- Keeps a caster wheel centred in its fork, one spacer on each side.
- The fork's plates stand 170 mm apart, inside to inside.
- The hub's two 6204 bearings have their outer faces 130 mm apart. Only their inner rings stand still; at the face these measure 20 mm inside and 28.6 mm outside.
- An M20 bolt runs through everything and clamps it with 25 kN.
- Mud and water reach it.
- Yearly need: 80.

Half the difference between fork and hub sets the length: (170 - 130) / 2 = 20 mm.

The outside must stay below 28.6 mm, or the spacer would rub on the bearing's turning part. Pipe of 26.9 mm fits under that, and a 20.5 mm bore slips over the bolt. So I part lengths off S235 pipe and turn only the ends. They are faced, because a crooked face would tilt the bearing ring, and chamfered by 0.5 mm so that no burr holds the faces apart.

Between the chamfers 164 mm² of face is left. The bolt's 25 kN puts 153 MPa on it, below the yield of 235 MPa. Zinc plating protects it from the wet.

CAD program (CadQuery, mm):

```python
"""Fork spacer."""

import cadquery as cq

FORK_GAP = 170
FRONT_HUB = 130
SPACER_D = 26.9
SPACER_BORE = 20.5


def make_fork_spacer(chamfer=0.5):
    return (
        cq.Workplane("XY")
        .circle(SPACER_D / 2)
        .circle(SPACER_BORE / 2)
        .extrude((FORK_GAP - FRONT_HUB) / 2)
        .faces("<Z or >Z")
        .edges()
        .chamfer(chamfer)
    )


result = make_fork_spacer()
```
